Shelf for a machine's electrics, behind and above its wet area. Datum: x from the middle, y rearward from the front cross-tie's inner face.

- Lies on side rails 30 wide, inner faces at x ±355, with M5 threads at x ±370, y 70, 240, 410. The rear tie's face is at y 478.5.
- Ledges on the ties are level with the rails: M5 threads at x -100 and 88, y 22 and 456.5.
- Carries 20 kg. M4 screws from above: switchgear plate x 72, y 50, 240, 430; computer x -298 and -82, y 150 and 330; resistor (298, 54) and (338, 206); splash guard x -230, y 22 and 98.
- Cables and hoses pass at (285, 420), (-10, 420) and (-295, 55), each needing 80 x 80 clear.
- Doors close just outside x ±385.
- 120 a year.

One sheet of 2 mm DC01, laser cut, bent and powder coated, spans the frame. It measures 768 x 474.5 mm, 1 mm inside the rails' outer faces and 2 mm clear of each tie.

Front and rear edges turn up 16 mm. They stiffen the two long edges that have no rail under them and keep a spill from running off there. Screws to the ledges break the 710 mm between the side rails, so the longest stretch between supports along these edges is under 270 mm.

The M4 screws would get fewer than three threads in 2 mm sheet, so eleven 5.4 mm holes take clinch nuts pressed in from below. Ten 5.5 mm holes pass the M5 screws. The three openings are 100 x 90 with 15 mm corners, so that a rubber edge trim can follow them and still leave more than 80 x 80.

The part in OpenSCAD (millimetres):

```openscad
/* Shelf. The origin is on the underside, in the middle of the width and 240 behind the front tie's inner face; z is up.
   The places below count y from the machine's front, where that face lies at 450. */

$fn = 96;
eps = 0.01;

CLEAR = 5.5;  // M5
CLINCH_HOLE = 5.4;
WIDTH = 810;
DEPTH = 960;
SIDE = WIDTH / 2;
SHEET = 1.5;
THICK_SHEET = 2;
PANEL_RETURN = 20;
TOP_TUBE = 30;
FRAME_X = SIDE - PANEL_RETURN;
FRAME_Y1 = DEPTH - SHEET;
SHELF_LEDGE_XS = [-100, 88];
ANGLE_HOLE = 22;
WALL_Y = 420;  // dry face of the wet chamber's rear wall
TOP_POST_X = FRAME_X - TOP_TUBE / 2;
TOP_RAIL_HOLES = [520, 690, 860];
GEAR_X = 100;
GEAR_YS = [460, 920];
SPLASH_X = -218;
SPLASH_YS = [298, 562];
RESISTOR_HOLES = [[-20, -76], [20, 76]];
CABLEWAY = [100, 90];
CABLEWAYS = [[285, 870], [-10, 870], [-295, 505]];  // in the shelf: power, signals, hoses
CABLEWAY_R = 15;

SHELF = [0, TOP_RAIL_HOLES[1], 0];
GEAR_PLATE = [GEAR_X, GEAR_YS[0]];
COMPUTER = [-190, 690];
SPLASH_HOOD = [SPLASH_X, SPLASH_YS[1]];
RESISTOR = [318, 580];

SHELF_X = 2 * FRAME_X - 2;
SHELF_YS = [WALL_Y + TOP_TUBE + 2, FRAME_Y1 - TOP_TUBE - 2];
FLANGE = 16;
BEND_R = THICK_SHEET;  // inside radius

SHELF_BOLTS = [for (s = [-1, 1], y = TOP_RAIL_HOLES) [s * TOP_POST_X, y]];
GEAR_PLATE_BOLTS = [for (y = [40, 230, 420]) GEAR_PLATE + [-28, y]];
COMPUTER_BOLTS = [for (i = [-1, 1], j = [-1, 1]) COMPUTER + [i * 216, j * 180] / 2];
RESISTOR_BOLTS = [for (spot = RESISTOR_HOLES) RESISTOR + spot];
LEDGE_BOLTS = [
    for (x = SHELF_LEDGE_XS, y = [WALL_Y + TOP_TUBE + ANGLE_HOLE, FRAME_Y1 - TOP_TUBE - ANGLE_HOLE])
        [x, y]
];
SPLASH_BOLTS = [for (y = [-90, -14]) SPLASH_HOOD + [-12, y]];


module drilled(spots, d) {
    for (spot = spots)
        translate(spot) circle(d = d);
}

// The section of the bent sheet, y across and z up.
module strip() {
    depth = SHELF_YS[1] - SHELF_YS[0];
    outside = BEND_R + THICK_SHEET;
    translate([SHELF_YS[0], 0])
        intersection() {
            square([depth, FLANGE]);
            difference() {
                offset(r = outside) offset(delta = -outside) square([depth, 2 * FLANGE]);
                offset(r = BEND_R) offset(delta = -outside) square([depth, 2 * FLANGE]);
            }
        }
}

module panel() {
    translate([-SHELF_X / 2, 0, 0])
        rotate([90, 0, 90])
            linear_extrude(SHELF_X) strip();
}

module openings() {
    for (spot = CABLEWAYS)
        translate(spot)
            offset(r = CABLEWAY_R)
                square([CABLEWAY[0] - 2 * CABLEWAY_R, CABLEWAY[1] - 2 * CABLEWAY_R], center = true);
    drilled(concat(SHELF_BOLTS, LEDGE_BOLTS), CLEAR);
    drilled(concat(GEAR_PLATE_BOLTS, COMPUTER_BOLTS, RESISTOR_BOLTS, SPLASH_BOLTS), CLINCH_HOLE);
}

translate(-SHELF)
    difference() {
        panel();
        translate([0, 0, -eps])
            linear_extrude(THICK_SHEET + 2 * eps) openings();
    }
```
